Each wing of a drone hangs on a carbon sleeve that crosses the fuselage. Small brackets tie that sleeve to a plywood frame behind it, two to a wing. All sizes are from the sleeve's axis.

- Sleeve: 28 mm outside, glued in with 0.1 mm all round.
- Frame: 6 mm thick, its front face 18 mm behind the axis. Its upright slot is 6.25 mm wide and 20.1 mm high, level with the axis.
- Load: up to 415 N upward on one bracket, at 3.8 g.
- The same piece must serve left and right, front and rear.
- 240 a year.

A flat plate standing fore and aft carries an upward load on its edge, where it is stiffest, and it has no hand. So one laser-cut shape in 6 mm birch plywood fills all four places.

Round the sleeve it is a 40 mm disc with a 28.2 mm hole, which leaves 5.9 mm of wood at top and bottom. The glue line is 28 mm × π × 6 mm, about 530 mm², so 415 N loads it with only 0.8 MPa. The disc runs back at its full 40 mm height to the frame and bears on it with two shoulders. A 20 mm high tenon goes on through the slot and ends flush with the frame's rear face.

The tenon's root is the weakest place. There 415 N × 18 mm = 7.5 N m meets a section modulus of 400 mm³. That is 19 MPa even if the shoulders' glue does nothing, about half of what I allow for the plywood.

CAD program (build123d, mm):

```python
"""Sleeve cheek."""

from build123d import *

BOND = 0.1  # glue line
THICK_PLY = 6
SLEEVE_D = 28
CHEEK_REACH = 18
CHEEK_HEIGHT = 40
CHEEK_TENON = 20
CUT = Mode.SUBTRACT

with BuildPart() as cheek:
    with BuildSketch():
        Circle(CHEEK_HEIGHT / 2)
        Rectangle(CHEEK_REACH, CHEEK_HEIGHT, align=(Align.MIN, Align.CENTER))
        Rectangle(CHEEK_REACH + THICK_PLY, CHEEK_TENON, align=(Align.MIN, Align.CENTER))
        Circle((SLEEVE_D + 2 * BOND) / 2, mode=CUT)
    extrude(amount=THICK_PLY)

result = cheek.part
```
